Each column of a gantry is steadied by a diagonal tube, 76.2 mm square, which rises from the column at 30 degrees to the horizontal. The part wanted joins the tube's lower end to the column, a square tube 120 mm wide. The column has four M8 threads, 80 mm apart across and 152 mm apart in height. The tube's axis meets the plate's outer face 20 mm below the middle of that pattern. When the carriage hits an end stop, up to about 14 kN runs along the tube, either way. The tube is welded shut at both ends and its length varies by a millimetre or two after welding. Indoors; 120 a year.

A flat plate welded across the mitred tube does the job, cut from S235 so that it welds well, and painted with the brace.

The mitred tube covers 88 mm of height, from 64 mm below the pattern's middle to 24 mm above it. At 200 × 104 mm the plate reaches past all four screws and stays within the column's width.

Of the 14 kN, 12.1 kN pulls square to the plate. If the upper pair took half of it, 52 mm from the tube, the bending stress in 9.53 mm would be 6,050 × 52 / (104 × 9.53² / 6) = 200 MPa, still under the yield of 235 MPa.

The screw holes are upright slots, 13 × 9 mm. They give 4 mm more play in height than a 9 mm hole, which takes up the welding error. A 20 mm hole on the tube's axis lets hot air out while the last seam is closed.

The part in CadQuery (millimetres):

```python
"""Brace foot, lying on the face that meets the column; the origin is the middle of the screw pattern, and +X points up the column."""

import math
import cadquery as cq

CLEAR = {3: 3.4, 4: 4.5, 5: 5.5, 6: 6.6, 8: 9, 10: 11, 12: 13.5}
CORNER_R = 2  # handled corners of cut plates
COLUMN_L = 1199
COLUMN_ROWS, COLUMN_HOLE_Y = (714, 778, 866, 930), 40  # M8 holes in two opposite walls, over the floor
BASE_T = 15.88
CAP_T = 12.7
SEAT_T = 15.88
CAP_Z = BASE_T + COLUMN_L
SEAT_Z = CAP_Z + CAP_T
BEAM_Z = SEAT_Z + SEAT_T
BRACE_L = 800
BRACE_ANGLE = 30
BRACE_PLATE_T = 9.53
BRACE_FOOT = (200, 104)
BRACE_FOOT_ROWS = COLUMN_ROWS[1::2]
BRACE_FOOT_SCREWS = [(s * (BRACE_FOOT_ROWS[1] - BRACE_FOOT_ROWS[0]) / 2, y) for s in (-1, 1) for y in (-COLUMN_HOLE_Y, COLUMN_HOLE_Y)]
BRACE_SLOT_L = 13  # the slots take up what welding draws
VENT_D = 20  # lets the air out of a tube that is welded shut
BRACE_FOOT_Z = BEAM_Z - BRACE_PLATE_T - BRACE_L * math.sin(math.radians(BRACE_ANGLE))
size = BRACE_FOOT
holes = BRACE_FOOT_SCREWS
vent = (BRACE_FOOT_Z - sum(BRACE_FOOT_ROWS) / 2, 0)

plate = (
    cq.Workplane("XY")
    .box(*size, BRACE_PLATE_T, centered=(True, True, False))
    .edges("|Z")
    .fillet(CORNER_R)
    .faces(">Z")
    .workplane(origin=(0, 0, 0))
    .pushPoints(holes)
    .slot2D(BRACE_SLOT_L, CLEAR[8])
    .cutThruAll()
    .pushPoints([vent])
    .hole(VENT_D)
)

result = plate
```
